The front of a 54 kg drone stands on two slim legs, one under each boom. They slope 14.5° from the vertical, in the fore-and-aft plane. I need the leg itself, 80 a year.

Measure along its axis from the lower end. The top enters a round socket of 16.3 mm bore whose mouth is at 345 mm and whose end is at 372 mm. A plastic fairing surrounds the leg above 277 mm; count on no strength from it. One 2.9 mm thread-forming screw at 333 mm, from the side, keeps the leg in. The foot is bonded to the lower end and will be made to fit; its sole lies 6.5 mm below the datum.

In the hardest landing 860 N acts straight up on the sole. The leg must survive that unbent. It stands in wet grass and stones.

Because the leg slopes, the landing force bends it: 860 × sin 14.5° = 215 N across the axis, about 350 mm below the socket, or 75 N m. Bending governs, so a tube is right, and the socket fixes it at 16 mm outside.

With a 1.5 mm wall the section modulus is 227 mm³. The foot then springs about 35 mm across the axis, and the 833 N along the axis, acting on that offset, adds 29 N m. That makes about 105 N m, and 475 MPa with the axial part included. 7075-T6 yields near 500 MPa, but drawn tube is guaranteed only about 455 MPa, so a leg with that wall may stay bent after the hardest landing.

The wall is therefore 2 mm. That leaves a 12 mm bore for the foot, whose designer I ask for a spigot of 11.9 mm. The section modulus is then 275 mm³, the moment about 98 N m and the stress about 365 MPa, and 7075-T6 stays straight; 6061 would bend. A 1 mm wall would reach about 760 MPa and is out of the question.

The piece is sawn from drawn tube to 372 mm, and paint keeps the wet off. A single 2.3 mm hole takes the screw. It is drilled in the side of the tube, on the neutral axis of the fore-and-aft bending, so it costs almost no strength.

The model, in CadQuery:

```python
"""Leg."""

import cadquery as cq

PILOT = {2.2: 1.7, 2.9: 2.3}  # holes for thread-forming screws
LEG = (16, 2)  # diameter and wall; with a wall of 1.5 it may stay bent after the hardest landing
LEG_LENGTH = 372
LEG_SCREW_AT = (13, 0, 333)

screw_hole = (
    cq.Workplane("YZ", origin=(0, 0, LEG_SCREW_AT[2]))
    .circle(PILOT[2.9] / 2)
    .extrude(LEG_SCREW_AT[0])
)

leg = (
    cq.Workplane("XY")
    .circle(LEG[0] / 2)
    .circle(LEG[0] / 2 - LEG[1])
    .extrude(LEG_LENGTH)
    .cut(screw_hole)
)

result = leg
```
